Three of these hold a resolver's stator in the end bell of a servo motor. The fitter turns the stator to its electrical angle, then tightens them. That makes 4,500 a year.

Datum: the ledge round the resolver, z toward the fitter, on the shaft axis; mm.

- Resolver: rim of 52.38 diameter standing 2.5 above the ledge; above the rim its body is 48 across. It weighs 190 g.
- Screws: M3 with 5.5 mm heads, in threaded holes in the ledge on a 59.4 circle.
- The well round it all has a diameter of 78.
- Loads: the machine's vibration, and only a slight turning moment.
- With the screws loose, the resolver must turn freely; tightened, it must not move.
- About 100 °C, dry.

A round clamp works at any angle, so the fitter has nothing to line up while holding the resolver at its setting. It can also be turned, drilled and parted from bar in one run. Stainless 303 cuts freely and needs no plating.

The head is 10 mm across and 2.5 mm thick. From the screw circle it reaches in to a radius of 24.7 mm, so it covers 1.5 mm of the resolver's rim and stays 0.7 mm off the body.

Below the head, a foot of 6 mm diameter stands over the ledge and clears the rim by 0.5 mm, which leaves the resolver free to turn. The foot is 2.3 mm long against a rim 2.5 mm high. The head therefore meets the rim first, and the screw's force goes into the resolver. The foot then limits how far the clamp can tip. The hole is 3.4 mm.

The part in build123d (millimetres):

```python
"""Resolver clamp. The origin is on the screw's axis, at the underside of the head, 2.5 above the ledge; z points toward the fitter."""

from build123d import *

CLAMP_DRAW = 0.2
CLEAR = {3: 3.4, 4: 4.5, 6: 6.6, 8: 9}
RESOLVER_STEP = 14.5
RESOLVER_SEAT = 12
CLAMP_D = 10
CLAMP_T = 2.5
CLAMP_FOOT_D = 6
CLAMP_M = 3
CLAMP_FOOT_L = RESOLVER_STEP - RESOLVER_SEAT - CLAMP_DRAW
UP = (Align.CENTER, Align.CENTER, Align.MIN)
DOWN = (Align.CENTER, Align.CENTER, Align.MAX)

with BuildPart() as clamp:
    Cylinder(CLAMP_D / 2, CLAMP_T, align=UP)
    Cylinder(CLAMP_FOOT_D / 2, CLAMP_FOOT_L, align=DOWN)
    Hole(CLEAR[CLAMP_M] / 2)

result = clamp.part
```
